We need the pulley that returns a robot's main track at the end away from the motor. It runs freely and passes no torque to its hub.

Take the shoulder of the hub as z = 0. From there the hub is a plain aluminium cylinder, 28 mm in diameter and 78 mm long, with its own bearings inside. The pulley is fixed to it for good. A fixed plate stands at z = 81. It ends 63 mm from the pulley's axis, so the belt, which reaches z = 82, passes outside its edge.

The belt is a T10 timing belt, 88 mm wide, centred at z = 38. It needs 44 teeth. Its inner face lies 0.93 mm inside the pitch line, and its teeth are 2.5 mm high. A V-guide in the middle, 10 mm wide at its root, 6 at its tip and 6 high, takes the side forces.

Both runs together pull up to 370 N. Expect mud and grit. Eight a year, with no mould.

A toothed drum 138 mm across would be a heavy blank to machine, and eight a year pay for no mould. Nylon powder printing makes teeth, groove and spokes in one piece.

The drum is 75 mm wide, which leaves 6 mm to the plate. Its 44 grooves are 2.9 mm deep, 0.4 more than the belt's teeth, and the rim keeps 3.1 mm beneath them. The V-groove has 0.5 mm of play and 2 mm of material under it.

Eleven spokes, 2 mm thick, run the full width from a 36 mm hub to the rim. A 2 mm web at z = 38 joins them just where the guide pushes sideways. On both sides of the web the cells are open, so loose powder and mud come out.

The bore is 28.2 mm, for a bonded joint on the hub, with a chamfer at each mouth to lead it on. Bonding is enough, as the joint carries no drive torque.

The part in CadQuery (millimetres):

```python
"""Idler pulley."""

import math
import cadquery as cq

PRINT_PLAY = 0.2
TOOTH_PITCH = 10
TOOTH = (5.3, 3.5, 2.5)  # width at root and tip, height
LAND = 0.93  # from the pitch line to the belt's inner face
VEE = (10, 6, 6)  # width at root and tip, height
VEE_PLAY = 0.5
PULLEY_TEETH = 44
IDLER_PULLEY_W = 75
PULLEY_RIM = 3
PULLEY_HUB_D = 36
PULLEY_SPOKES = 11
PULLEY_WEB = 2
TRACK_X = 162
PULLEY_X = 124
IDLER_HUB_D = 28
PULLEY_R = PULLEY_TEETH * TOOTH_PITCH / math.tau
SKID = LAND + TOOTH[2] + 0.5


def half_section(*points):
    """The section of a turned piece through points (diameter, z)."""
    return cq.Workplane("XZ").polyline([(d / 2, z) for d, z in points]).close()


def taper(root, tip, start, end, plane="XY"):
    """A tooth, groove or cleat that stands along x."""
    points = [(start, -root / 2), (end, -tip / 2), (end, tip / 2), (start, root / 2)]
    return cq.Workplane(plane).polyline(points).close()


def lead_in(diameter, low, high):
    """Chamfers at the two mouths of a printed bore."""
    return half_section(
        (0, low),
        (diameter + 1.6, low),
        (diameter - 0.4, low + 1),
        (diameter - 0.4, high - 1),
        (diameter + 1.6, high),
        (0, high),
    ).revolve(360, (0, 0, 0), (0, 1, 0))


def handed(points, hand):
    """The points with their second coordinate times hand; -1 mirrors them."""
    return [(u, hand * w) for u, w in points]


def toothed_rim(teeth, width):
    radius = teeth * TOOTH_PITCH / math.tau - LAND
    groove = taper(TOOTH[0] + 1, TOOTH[1] + 0.4, radius, radius - TOOTH[2] - 0.4).extrude(width).val()
    grooves = cq.Workplane("XY").polarArray(0, 0, 360, teeth).eachpoint(lambda loc: groove.moved(loc))
    return cq.Workplane("XY").circle(radius).extrude(width).cut(grooves)


def vee_section(radius, play=0):
    """The V-guide of a belt on this pitch radius, or its groove."""
    return taper(VEE[0] + 2 * play, VEE[1] + 2 * play, radius - LAND + play, radius - LAND - VEE[2] - play, "XZ")


def spoked_wheel(width, middle):
    """A large pulley; at the middle station lie the groove for the V-guide and a web."""
    inside, rib = PULLEY_R - SKID - PULLEY_RIM, PULLEY_R - LAND - VEE[2] - VEE_PLAY - PULLEY_WEB
    spokes = (
        cq.Workplane("XY")
        .polarArray(inside / 2, 0, 360, PULLEY_SPOKES)
        .box(inside + 1, PULLEY_WEB, width, centered=(True, True, False))
    )
    windows = (
        cq.Workplane("XY")
        .circle(inside)
        .circle(PULLEY_HUB_D / 2)
        .extrude(width)
        .cut(spokes)
        .edges("|Z")
        .fillet(2.5)
    )
    web = [(PULLEY_HUB_D - 1, PULLEY_WEB / 2), (2 * rib, PULLEY_WEB / 2), (2 * rib, VEE[0] / 2), (2 * inside + 1, VEE[0] / 2 + 1)]
    web_ring = half_section(*handed(web, -1), *web[::-1]).revolve(360, (0, 0, 0), (0, 1, 0))
    vee_groove = vee_section(PULLEY_R, VEE_PLAY).revolve(360, (0, 0, 0), (0, 1, 0))
    return (
        toothed_rim(PULLEY_TEETH, width)
        .cut(windows)
        .union(web_ring.translate((0, 0, middle)))
        .cut(vee_groove.translate((0, 0, middle)))
    )


bore = cq.Workplane("XY").circle((IDLER_HUB_D + PRINT_PLAY) / 2).extrude(IDLER_PULLEY_W)

result = (
    spoked_wheel(IDLER_PULLEY_W, TRACK_X - PULLEY_X)
    .cut(bore)
    .cut(lead_in(IDLER_HUB_D, 0, IDLER_PULLEY_W))
)
```
